A carbon boom with a rotor at each end hangs under a drone's wing. It is held at two places, 90 mm apart, between an upper saddle and the part wanted here.

- Datum: the boom's axis, z up, y sideways. The boom is a 25 mm tube with a 1 mm wall.
- The saddle's ledge has its underside at z 9.5 and its top at z 17. It is 40 mm wide and has two 3.4 mm holes at y ±16. M3 x 14 screws come down through them.
- A fairing closes round the joint: inner radius 14.5 mm under the boom, then flanks leaning out 37° from the vertical.
- Worst load: one rotor at full thrust, 60 N on a 368 mm lever, pushes the boom down here with about 250 N. Vibration; damp air.
- 480 a year.

The fairing leaves only 2 mm under the boom, so the cap is a thin strap with two ears. I mill it in 6061-T6, profiled from the side and then faced to 8 mm.

The strap is 1.5 mm thick, which keeps 0.5 mm clear of the fairing. The rotor puts 125 N on each side of it, over 12 mm²: about 10 MPa. The screws add more: tightened to 0.2 N m, each pulls about 330 N, another 28 MPa. The sum of 38 MPa is far below the 275 MPa or so at which 6061-T6 yields. Its flanks lean 36°, just inside the fairing's, and widen into ears 39 mm across.

The ears are tapped M3 at y ±16, so no nuts have to be held inside the fairing. The screws engage 6 mm of thread, twice their diameter. The ears' tops stop at z 9, half a millimetre below the ledge, so that tightening grips the tube before the metal faces meet. This also means that only the strap and the tube's 1 mm wall resist the screws. An M3's usual 1.2 N m would pull about 2 kN a screw and could crush the boom, so 0.2 N m is the limit, to be tried first on an offcut of the tube. That is still over twice the rotor's 125 N.

Screws tightened so lightly would work loose under vibration, so both go in with medium-strength threadlocker. It sets slowly on anodised threads, so the cap's get its activator first.

Carbon and damp air would corrode bare aluminium, so the whole cap is anodised, the bore included.

The part in CadQuery (millimetres):

```python
"""Boom cap."""

import math
import cadquery as cq

SIDES = (-1, 1)
BOOM_D = 25
SADDLE_WIDE = 40
SADDLE_Z = (9.5, 17)
CAP_LONG = 8
CAP_SCREW_Y = 16
CAP_WALL = 1.5

r, flank, half, top = BOOM_D / 2 + CAP_WALL, math.radians(36), SADDLE_WIDE / 2 - 0.5, SADDLE_Z[0] - 0.5
y, z = r * math.cos(flank), -r * math.sin(flank)
ear = z + (half - y) / math.tan(flank)
cap = (
    cq.Workplane("YZ")
    .moveTo(y, z)
    .lineTo(half, ear)
    .lineTo(half, top)
    .lineTo(BOOM_D / 2, top)
    .lineTo(BOOM_D / 2, 0)
    .threePointArc((0, -BOOM_D / 2), (-BOOM_D / 2, 0))
    .lineTo(-BOOM_D / 2, top)
    .lineTo(-half, top)
    .lineTo(-half, ear)
    .lineTo(-y, z)
    .threePointArc((0, -r), (y, z))
    .close()
    .extrude(CAP_LONG / 2, both=True)
)
screws = (
    cq.Workplane("XY")
    .workplane(offset=-r)
    .pushPoints([(0, s * CAP_SCREW_Y) for s in SIDES])
    .circle(3 / 2)
    .extrude(top + r)
)
cap = cap.cut(screws)  # tapped M3; the screws go in with threadlocker

result = cap
```
